- Drives a lead screw from a motor gear beside it; 25 a year.
- Datum: the top face of the ball bearing under the gear, z = 0 on the screw's axis.
- The screw's journal is 3 mm in diameter from z = 0 to 7.4, where a larger thread begins. It has a flat 1.2 mm from the axis, from z = 0.4 to 4.4.
- The bearing's inner ring is 4.3 mm outside. Nothing may rub on the shield or outer ring.
- The motor gear is brass: 29 teeth, module 0.5, 20 degree pressure angle, axis 12.5 mm away, teeth from z = 4.4 to 7.4.
- A nut comes down to z = 9.3.
- Torque 41 mN m at up to about 730 rpm, both ways, greased.
- It must come off for service.

The centre distance settles the teeth: 2 x 12.5 / 0.5 - 29 = 21. The tooth load is only 41 / 5.25 = 8 N, so a 3 mm face is ample. I choose 303 stainless, which runs well against the brass mate. The smaller gear's teeth also meet more often.

The blank is turned and reamed to 3.02 mm in one chucking, so bore and teeth run true, and is then hobbed. A 4.2 mm nose, 0.4 mm high, touches only the bearing's inner ring.

The 8.5 mm hub lies below the teeth and is smaller than their 9.25 mm root, so the hob runs out freely. An M2.5 set screw on the flat holds the gear and lets it come off. From flat to hub surface is 3.05 mm, which hides a 3 mm screw.

The part in CadQuery (millimetres):

```python
"""Screw gear."""

import math
import cadquery as cq

EDGE = 0.3  # lead-in chamfer
BOND = 0.02


def polar(r, angle):
    return r * math.cos(math.radians(angle)), r * math.sin(math.radians(angle))


MODULE, BACKLASH, PRESSURE_ANGLE = 0.5, 0.08, 20
COLLAR_D = 4.2
SCREW_TEETH = 21
GEAR_W = 3
GEAR_HUB_D = 8.5
GEAR_HUB_L = 4
GEAR_NOSE = 0.4
GEAR_L = GEAR_NOSE + GEAR_HUB_L + GEAR_W
MOTOR_SHAFT = (3, 11.9)


def toothed(module, teeth, z):
    """Involute teeth, one of them on +x."""
    pitch, pressure = module * teeth / 2, math.radians(PRESSURE_ANGLE)
    base, root, tip = pitch * math.cos(pressure), pitch - 1.25 * module, pitch + module
    involute = lambda angle: math.tan(angle) - angle
    half = lambda r: math.degrees((math.pi * module - BACKLASH) / (4 * pitch) + involute(pressure) - involute(math.acos(min(base / r, 1))))
    foot = max(base, root)
    rim = cq.Workplane("XY", origin=(0, 0, z)).moveTo(*polar(root, -half(root)))
    for at in (360 / teeth * k for k in range(teeth)):
        if base > root:
            rim = rim.lineTo(*polar(base, at - half(base)))
        rim = (
            rim.threePointArc(polar(pitch, at - half(pitch)), polar(tip, at - half(tip)))
            .threePointArc(polar(tip, at), polar(tip, at + half(tip)))
            .threePointArc(polar(pitch, at + half(pitch)), polar(foot, at + half(foot)))
        )
        if base > root:
            rim = rim.lineTo(*polar(root, at + half(root)))
        rim = rim.threePointArc(polar(root, at + 180 / teeth), polar(root, at + 360 / teeth - half(root)))
    return rim.close()


GEAR_SET_SCREW_D = 2.5

teeth = SCREW_TEETH

gear = (
    cq.Workplane("XY")
    .circle(COLLAR_D / 2)
    .extrude(GEAR_NOSE)  # bears on the bearing's inner ring
    .union(cq.Workplane("XY", origin=(0, 0, GEAR_NOSE)).circle(GEAR_HUB_D / 2).extrude(GEAR_HUB_L))
    .union(toothed(MODULE, teeth, GEAR_L - GEAR_W).extrude(GEAR_W))
)

gear = (
    gear.faces("<Z")
    .workplane(origin=(0, 0, 0))
    .hole(MOTOR_SHAFT[0] + BOND)
    .faces("<Z")
    .edges(cq.selectors.RadiusNthSelector(0))
    .chamfer(EDGE)
)

set_screw = (
    cq.Workplane("YZ", origin=(GEAR_HUB_D / 2, 0, GEAR_NOSE + GEAR_HUB_L / 2))
    .circle(GEAR_SET_SCREW_D / 2)
    .extrude(-GEAR_HUB_D)
)

result = gear.cut(set_screw)
```
